At the far end of a static-eliminator bar, a 5.6 kV core, 4.5 mm across, simply stops, and its cut end must be buried in poured silicone. This part contains the silicone and backs up a rubber buffer. It slides into an earthed 15 mm bore with a keyway 3.2 mm wide that reaches 9.5 mm from the axis. Along the axis, from the buffer's inner face: the buffer, 8 mm across and 10 mm long when free, needs a floor at 9 mm, an M4 screw crosses the keyway at 11.5 mm with its tip 7 mm from the axis, the core ends at 21 mm, and the bar ends at 27.5 mm, where an air fitting overlaps the bore. The buffer pushes outward with up to 13 N, which the screw must take. At least 5 mm of silicone must cover the cut; 2,000 are needed a year.

The part is a cup on each side of a floor, open along the axis, so it moulds in rigid PVC with two plain cores. Self-bonding silicone then grips its wall.

The inner cup is a 10.6 mm socket, 6 mm deep, with room for the buffer to swell. The 2.5 mm floor has a 4.2 mm hole. It squeezes the soft core by 0.3 mm, which holds the core central and keeps the liquid silicone in.

The outer well is 10.4 mm across at its floor and widens with 0.5° of draft. The block ends 1 mm inside the bar, clear of the air fitting, and so gives 5.5 mm of silicone over the cut.

A 2.9 mm key stops the block turning. It ends against the side of the screw, which takes the buffer's push. Beyond it a flat, 6.5 mm from the axis, clears the screw's tip by 0.5 mm.

The part in CadQuery (millimetres):

```python
"""End block.

x runs outward along the axis from the socket's mouth, which lies 3 mm outward of the buffer's inner face; the key is on +y.
"""

from math import radians, tan
import cadquery as cq

LENGTH = 455
EMITTERS, PITCH = 20, 20
BORE = 15
KEYWAY_TO = 9.5
M4 = 4
END = LENGTH / 2
STOP_X = END - 16
CORE_D = 4.5
DRAFT = 0.5
ROOT_R = 0.4
LEAD_IN = 0.5
STACK_D = BORE - 0.3
WEB = 2
KEY_W, KEY_TO = 2.9, KEYWAY_TO - 0.4
STACK_END = EMITTERS * PITCH / 2
BUFFER_ROOM = 8
BUFFER_X = STACK_END + (WEB + BUFFER_ROOM) / 2
SOCKET_D, SOCKET_L = 10.6, 6  # takes the buffer
BLOCK_X = BUFFER_X + BUFFER_ROOM / 2 - SOCKET_L
SET_BACK = 1  # the fitting seats on the body, clear of the block
END_BLOCK_L = END - SET_BACK - BLOCK_X
SHOULDER = STOP_X - M4 / 2 - BLOCK_X  # a block's key ends here, against the side of its stop screw
FLAT_Y = 6.5  # a stop screw's head seats on the body with its tip clear of this flat
FLOOR = 2.5
END_WELL = 10.4
SEAL_D = CORE_D - 0.3  # each floor squeezes the soft core: it holds it in place and keeps the potting in


def taper(length, draft=DRAFT):
    """What the draft takes off a radius over this length."""
    return length * tan(radians(draft))


WELL_FROM = SOCKET_L + FLOOR
END_MOUTH_R = END_WELL / 2 + taper(END_BLOCK_L - WELL_FROM)
SEAL = [(SOCKET_L, SEAL_D / 2 + LEAD_IN), (SOCKET_L + LEAD_IN, SEAL_D / 2),
        (WELL_FROM - LEAD_IN, SEAL_D / 2), (WELL_FROM, SEAL_D / 2 + LEAD_IN)]
SOCKET = [(0, STACK_D / 2), (0, SOCKET_D / 2), (SOCKET_L, SOCKET_D / 2 - taper(SOCKET_L))]


def key(length):
    """The rib that runs in the body's keyway."""
    root = STACK_D / 2 - 2 * LEAD_IN
    return (
        cq.Workplane("YZ")
        .center((root + KEY_TO) / 2, 0)
        .rect(KEY_TO - root, KEY_W)
        .extrude(length, taper=DRAFT)
    )


def screw_room(length):
    """The room over a block's flat; the stop screw stands just outside its shoulder."""
    return (
        cq.Workplane("XY")
        .polyline([(SHOULDER, FLAT_Y), (length, FLAT_Y - taper(length - SHOULDER)), (length, BORE), (SHOULDER, BORE)])
        .close()
        .extrude(BORE / 2, both=True)
    )


# socket, floor and potting well
half = (
    cq.Sketch()
    .polygon([*SOCKET, *SEAL, (WELL_FROM, END_WELL / 2), (END_BLOCK_L, END_MOUTH_R),
              (END_BLOCK_L, STACK_D / 2 - taper(END_BLOCK_L)), SOCKET[0]])
    .vertices(cq.selectors.NearestToPointSelector((*SOCKET[-1], 0))
              + cq.selectors.NearestToPointSelector((WELL_FROM, END_WELL / 2, 0)))
    .fillet(ROOT_R)
)

block = (
    cq.Workplane("XY")
    .placeSketch(half)
    .revolve(360, (0, 0, 0), (1, 0, 0))
    .union(key(SHOULDER))
    .cut(screw_room(END_BLOCK_L))
)

result = block
```
